- Holds and seals the splices where one trunk cable divides into three branches, under the hood of an outdoor camera.
- Datum: centre of the cup's underside; x right, y back, z up.
- Cables: a 6 mm trunk arrives from the right at y 5; branches of 5.5, 4.5 and 4.5 mm leave to the front at x -13, 3 and 13; all at z 6. Together they bring 33 cores.
- Sealing: two-part polyurethane, poured in on the bench; each jacket must end inside it.
- Hood: two posts, 7 across, end at z 13 above x ±24.5, y -8, with pilot holes for 2.9 mm tapping screws, driven from below.
- Below: the camera head's top at z -3.
- Load: cable pull by hand when plugs are changed.
- Damp air, 45 °C.
- Needed: 50 each year.

It is a mould that stays on the part. The cup only has to hold liquid resin once and hang from two screws, so thin sintered PA12 does, printed upright without a tool.

Outside it measures 40 x 26 x 13, with 1.5 mm walls and floor. That leaves a room of 37 x 23 mm for the splices, filled to 1 mm under the rim. The cable holes are only 0.2 mm larger than the jackets, so little resin creeps out before it sets. The jackets reach 8 mm in from the outside, and the resin grips them there and takes the pull off the splices.

Two ears, 3 mm thick, lie level with the rim. They meet the hood's posts at z 13 while the open side faces up under the roof, and their 3.4 mm holes take the screws from below. The flat underside stays 3 mm above the head.

The part in FreeCAD (millimetres):

```python
"""Junction cup. The hood loom's trunk and its three branches are pushed through its walls, spliced inside and potted."""

import FreeCAD as App
import Part
from FreeCAD import Vector

CLEAR = {2: 2.4, 3: 3.4, 4: 4.5, 5: 5.5, 6: 6.6}  # clearance holes
JUNCTION = (40, 26, 13)
JUNCTION_WALL = 1.5
JUNCTION_EAR = (3.5, 3)
JUNCTION_SCREWS = [(s * 24.5, -8) for s in (-1, 1)]
JUNCTION_WAY_Z = 6
TRUNK, BRANCHES = (5, 6), dict(Computer=(-13, 5.5), Modem=(3, 4.5), Lamp=(13, 4.5))  # place along the cup's right or front wall, and diameter


def rounded_box(w, depth, h, r, z=0):
    box = Part.makeBox(w, depth, h, Vector(-w / 2, -depth / 2, z))
    return box.makeFillet(r, [e for e in box.Edges if e.BoundBox.ZLength > h / 2])


def slot(x, y, r, z, h):
    """An upright slot with its end centres at -x and x."""
    outline = Part.Wire([
        Part.LineSegment(Vector(-x, y - r, z), Vector(x, y - r, z)).toShape(),
        Part.Arc(Vector(x, y - r, z), Vector(x + r, y, z), Vector(x, y + r, z)).toShape(),
        Part.LineSegment(Vector(x, y + r, z), Vector(-x, y + r, z)).toShape(),
        Part.Arc(Vector(-x, y + r, z), Vector(-x - r, y, z), Vector(-x, y - r, z)).toShape(),
    ])
    return Part.Face(outline).extrude(Vector(0, 0, h))


def bore(d, depth, origin, normal):
    """A hole's cylinder, from a face at origin that looks along normal."""
    return Part.makeCylinder(d / 2, depth, origin, normal * -1)


JUNCTION_WAYS = [(Vector(JUNCTION[0] / 2, TRUNK[0], JUNCTION_WAY_Z), Vector(1, 0, 0), TRUNK[1]), *[(Vector(x, -JUNCTION[1] / 2, JUNCTION_WAY_Z), Vector(0, -1, 0), d) for x, d in BRANCHES.values()]]


def junction_room():
    w, depth = [size - 2 * JUNCTION_WALL for size in JUNCTION[:2]]
    return rounded_box(w, depth, JUNCTION[2], 2, JUNCTION_WALL)


(w, depth, h), (ear_r, ear_t), (ear_x, ear_y) = JUNCTION, JUNCTION_EAR, JUNCTION_SCREWS[1]
cup = rounded_box(w, depth, h, 2 + JUNCTION_WALL)
cup = cup.fuse(slot(ear_x, ear_y, ear_r, h - ear_t, ear_t)).removeSplitter()
cup = cup.cut(junction_room())
for x, y in JUNCTION_SCREWS:
    cup = cup.cut(bore(CLEAR[3], ear_t, Vector(x, y, h), Vector(0, 0, 1)))
for origin, normal, d in JUNCTION_WAYS:
    cup = cup.cut(bore(d + 0.2, JUNCTION_WALL + 1, origin, normal))

result = cup.removeSplitter()
Part.show(result)
```
